A wrist cuff carries the air connections of a rehabilitation glove. Its two ends lap under the wrist, and this part closes them.

- The ends are 2 mm neoprene with a loop face outside. They overlap by at least 30 mm round the wrist and 45 mm along the arm.
- The closure carries up to 15 N round the wrist.
- A carer opens and closes it with one hand, several times a day, and sets it to the patient's girth.
- The lap rests on a table in use, so the part may add no more than 1.5 mm between the ends.
- It is sewn to one cuff end.
- Needed: 20,000 a year.

Since the cuff already has a loop face, a patch of hook tape closes it at any girth and needs no counterpart. I cut it from 1 mm tape on a steel-rule die, which keeps the lap thin.

The patch is 20 mm round the wrist and 36 mm along the arm. Laid that way, it leaves 10 mm of the 30 mm overlap free and still grips most of the cuff's length, so the ends don't skew. Its 720 mm² carry 15 N at 0.02 MPa in shear, a light load for hook and loop, and the carer can still peel it open from the side.

The corners are rounded to 2 mm. A square corner of stiff tape would lift first and scratch.

The model, in CadQuery:

```python
"""Cuff hook patch."""

import cadquery as cq

HOOK = 1  # hook tape
HOOK_SIZES = {"narrow": (9, 22), "wide": (14, 18), "cuff": (20, 36)}


def hook_cloth(kind):
    width, length = HOOK_SIZES[kind]
    return cq.Workplane("XY").rect(width, length).extrude(-HOOK).edges("|Z").fillet(2)


result = hook_cloth("cuff")
```
